Design the last bone of a life-size robot thumb. The thumb is posed by hand and doesn't bend in use.

1. Two side plates with 7 mm round ends hold it. They are 4.76 mm apart, which their other end fixes.
2. Two M2 bolts cross the plates, 5.6 mm apart. The round ends are centred 0.7 mm ahead of the rear bolt.
3. The tip turns 26° from the line of the bolts, toward the fingers, and its pad faces that way.
4. It ends 24 to 30 mm beyond the rear bolt and is at most 15 mm wide.
5. A visitor may knock the pad with 20 N square to the plates, about 18 mm beyond the rear bolt.
6. Hands touch it, so it has no sharp point.

We build 20 thumbs a year.

The side plates fix the thickness, and 4.76 mm is a stock sheet, so the tip is cut from aluminium by laser with no thickness to machine. The bolt holes are drilled to 2.2 mm, and anodising protects the surface from hands. The laser leaves square edges with a burr that can cut a hand, so all edges of the outline are filed round to 0.5 mm before the piece is anodised.

Strength isn't the issue. The knock acts about 10.5 mm outside the side plates, and 210 Nmm on a section 4.76 mm thick and 12 mm wide gives about 5 MPa.

That leaves the outline free to look like a thumb. The root is rounded to 6.5 mm, just inside the plates' 7 mm ends. The pad is a shallow curve of 8.5 mm radius on the side toward the fingers, and the back runs straight down to a nose of 2 mm radius. From the centre of its root the piece is 26 mm long. The two holes lie on a line at 26° to its axis, so the angle is built into the piece and needs no setting.

CAD program (FreeCAD, mm):

```python
"""Thumb tip. The origin is the centre of the side plates' round ends, 0.7 ahead of the rear bolt; x runs to the nose, and the pad faces -y."""

import math
import FreeCAD as App
import Part
from FreeCAD import Vector

PLATE_T = 4.76
M2 = 2
CLEAR = {M2: 2.2}  # clearance holes, ISO 273 fine
TIP_NOSE_R = 2
TIP_PAD_R = 8.5
EDGE_R = 0.5  # filed after the laser, before anodising


def polar(r, angle, about=(0, 0)):
    return about[0] + r * math.cos(math.radians(angle)), about[1] + r * math.sin(math.radians(angle))


BRIDGE_LOCKS = (-6.3, -0.7, 4.9)
THUMB_TIP_L, THUMB_TIP_R, THUMB_TIP_ANGLE = 26, 6.5, -26


def tangent(a, b):
    """Heading of the line that leaves circle a for circle b, with both on its left."""
    lean = max(-1, min(1, round((a[2] - b[2]) / math.dist(a[:2], b[:2]), 12)))
    return math.atan2(b[1] - a[1], b[0] - a[0]) + math.asin(lean)


def belt(*wheels):
    """A face bounded by tangents and arcs, anticlockwise round circles (x, y, r). A negative r is a hollow, 0 a corner."""
    headings = [tangent(a, b) for a, b in zip(wheels, wheels[1:] + wheels[:1])]

    def rim(wheel, heading):
        return Vector(wheel[0] + wheel[2] * math.sin(heading), wheel[1] - wheel[2] * math.cos(heading), 0)

    edges = []
    for k, wheel in enumerate(wheels):
        come, go = headings[k - 1], headings[k]
        turn = (go - come) % math.tau if wheel[2] > 0 else -((come - go) % math.tau)
        start, end, onward = rim(wheel, come), rim(wheel, go), rim(wheels[(k + 1) % len(wheels)], go)
        if (end - start).Length > 1e-5:
            edges.append(Part.Arc(start, rim(wheel, come + turn / 2), end).toShape())
        if (onward - end).Length > 1e-5:
            edges.append(Part.LineSegment(end, onward).toShape())
    return Part.Face(Part.Wire(edges))


def holes(d, *centres):
    return [Part.makeCylinder(d / 2, PLATE_T + 2, Vector(x, y, -1)) for x, y in centres]


def blade(length, radius):
    """Nose and pad of a fingertip."""
    return (length - TIP_NOSE_R, -1.7, TIP_NOSE_R), (length - TIP_PAD_R, radius - TIP_PAD_R - 0.3, TIP_PAD_R)


nose, pad = blade(THUMB_TIP_L, THUMB_TIP_R)
tip = belt((0, 0, THUMB_TIP_R), (pad[0], -pad[1], pad[2]), (nose[0], -nose[1], nose[2])).extrude(Vector(0, 0, PLATE_T))
outline = [e for e in tip.Edges if abs(e.Vertexes[0].Z - e.Vertexes[-1].Z) < 1e-6]
tip = tip.makeFillet(EDGE_R, outline)  # the outline only, not the bolt holes
for hole in holes(CLEAR[M2], *[polar(x, -THUMB_TIP_ANGLE) for x in BRIDGE_LOCKS[1:]]):
    tip = tip.cut(hole)

result = tip
Part.show(result)
```
